Guide a 2.97 mm hardened shaft at 1,500 rpm for three years without service, in a plastic fan housing at up to 40 °C. The seat has twelve pointed ribs whose tips lie on a 7.8 mm circle in an 8.3 mm bore; it is closed by a ledge below and a lip 10 mm above it, both with 6.6 mm openings. A 6 mm thrust washer presses on the upper end with up to 1.5 N and a 5.5 mm retaining washer can touch the lower one, knocks reach 23 N endwise, and 200,000 fans are built a year.

With no service, the bearing must carry its own oil. I press it from bronze powder, sinter it with open pores, size it and fill it with oil under vacuum. The shape is a plain bush, the same at both ends, so it can't be fitted the wrong way round.

The 3.00 mm bore leaves 0.03 mm of play. The outside is 8.0 mm: 0.2 mm tight on the rib tips, yet 0.3 mm smaller than the bore between them, so only the ribs are squeezed. The length of 10 mm fills the seat.

Each outer edge has a 0.25 mm chamfer that ends in a 0.15 mm land, which spares the punch a sharp edge. The flat end reaches a radius of 3.6 mm and bears on the ledge from 3.3 mm outwards. That is 6.5 mm², so a 23 N knock gives 3.5 MPa.

The part in CadQuery (millimetres):

```python
"""Sleeve bearing. A plain bush; each chamfer ends in a land."""

import cadquery as cq

SLEEVE_D = 8
SLEEVE_BORE = 3
SLEEVE_L = 10
SLEEVE_EDGE = 0.25
SLEEVE_LAND = 0.15

r = SLEEVE_D / 2
end = [(SLEEVE_BORE / 2, 0), (r - SLEEVE_LAND - SLEEVE_EDGE, 0), (r - SLEEVE_LAND, SLEEVE_EDGE), (r, SLEEVE_EDGE)]

result = (
    cq.Workplane("XZ")
    .polyline(end + [(x, SLEEVE_L - z) for x, z in end[::-1]])
    .close()
    .revolve(360, (0, 0, 0), (0, 1, 0))
)
```
